A water-jet rotor works inside an eight-sided steel hood that is pressed to a wall. Design the hood's back plate, which everything else is fixed to.

Positions are from the rotor's axis, in mm, up and sideways.

- Hood walls: an octagon, 700 across flats, welded on.
- Two bent skids of 20 mm bar, above and below the hood. Their legs are welded on at 395 up and down, 140 to each side.
- Drive case behind: four M8 threads, 65 below and 185 above the axis, 65 to each side.
- Mounting guard behind: six M10 bolts, 217 to each side, at 143 below, 0 and 143 above.
- Rotor shaft: 30 diameter.
- The skids may press with 2.5 kN, all of it on one of them. They reach 294 mm out from the plate, and ride along the wall sideways, up and down.
- Wet grit and chips. Five a year.

Every neighbour sits on one face or the other, so the piece is a flat plate, laser-cut from 6 mm S355 with every hole in the same cut. That keeps drive and guard true to the rotor's axis without a jig. Four gussets of the same sheet are welded to it, one at each leg of the skids.

The octagon is 720 mm across, 10 mm more than the hood on every side, as a land for the outer weld. The skids stand outside the hood, so the plate grows an ear above and below, 340 mm wide and out to 425 mm. That leaves 30 mm round the middle of each leg.

An ear stands 45 mm free from hood wall to the middle of the skid's legs. Without a gusset, each leg would bend a strip of about 75 mm: 30 out to the ear's edge and 45 inward. With 2.5 kN on the ear, 2,500 x 45 / (2 x 75 x 6² / 6) gives 125 MPa, against a yield of 355.

Drag is worse, and the ear alone wouldn't stand it. At a friction of 0.5 the wall holds the skid back with 1,250 N, 294 mm out. Up or down the wall, that adds 367,500 N mm to the 112,500 of the press, and 480,000 / 900 gives 533 MPa. So each leg has a gusset of 6 mm S355, 35 mm wide and 100 high, welded to leg, ear and hood wall. The gussets go on last, and their lower corners are cut off by 8 mm to clear the welds of hood and leg. That leaves 92 mm along the hood wall. At 240,000 N mm a leg, 240,000 / (6 x 92² / 6) gives 28 MPa in it.

The hole for the shaft is 40 mm, 5 mm clear all round.

The model, in CadQuery:

```python
"""Shroud back, with the gussets for the skids' legs.

The origin is on the rotor's axis, in the face toward drive and guard; x points up, y sideways and z toward the wall.
GUARD_SCREWS and ROTOR_Z are heights from the arm's wrist joint; their difference is the height from the rotor's axis.
"""

import math
import cadquery as cq

CLEAR = {3: 3.4, 4: 4.5, 5: 5.5, 6: 6.6, 8: 9, 10: 11, 12: 13.5, 14: 15.5, 16: 17.5, 20: 22, 36: 39}
WEB_T = 6
GUARD_HALF = 170
GUARD_FLANGE = 65
GUARD_SCREWS = (-270, -127, 16)
ROTOR_Z = -127
SHROUD_AF = 700
SKID_W = 280
SKID_AT = 395
SKID_BAR = 20
GUSSET_H, GUSSET_NOTCH = 100, 8  # the notches clear the welds of hood and leg
BELT_CASE_MID = 60
BELT_CASE_SCREWS = (250, 130)


def corners_of(w, h, x=0, y=0):
    return [(x + i * w / 2, y + j * h / 2) for i in (-1, 1) for j in (-1, 1)]


HANDS = (1, -1)


def guard_screws():
    return [(hand * (GUARD_HALF + GUARD_FLANGE - 18), z) for hand in HANDS for z in GUARD_SCREWS]


def belt_case_screws():
    return corners_of(*BELT_CASE_SCREWS, BELT_CASE_MID, 0)


a = SHROUD_AF / 2 + 10
b, ear, tip = a * math.tan(math.pi / 8), SKID_W / 2 + 30, SKID_AT + 30
half = [(b, -a), (a - (ear - b), -ear), (tip, -ear), (tip, ear), (a - (ear - b), ear), (b, a)]
near, far, low, high = SHROUD_AF / 2, SKID_AT - SKID_BAR / 2, WEB_T + GUSSET_NOTCH, WEB_T + GUSSET_H
gusset = [(near, high), (near, low), (near + GUSSET_NOTCH, WEB_T), (far - GUSSET_NOTCH, WEB_T), (far, low), (far, high)]  # from hood wall to leg

back = (
    cq.Workplane("XY")
    .polyline(half + [(-x, -y) for x, y in half])
    .close()
    .extrude(WEB_T)
    .edges("|Z")
    .fillet(20)
    .faces(">Z")
    .workplane(origin=(0, 0, 0))
    .hole(2 * 20)
    .pushPoints(belt_case_screws())
    .hole(CLEAR[8])
    .pushPoints([(z - ROTOR_Z, y) for y, z in guard_screws()])
    .hole(CLEAR[10])
)
for y in (-SKID_W / 2, SKID_W / 2):  # gussets, welded on after hood and skids
    for hand in HANDS:
        back = back.union(
            cq.Workplane("XZ", origin=(0, y, 0))
            .polyline([(hand * x, z) for x, z in gusset])
            .close()
            .extrude(WEB_T / 2, both=True)
        )

result = back
```
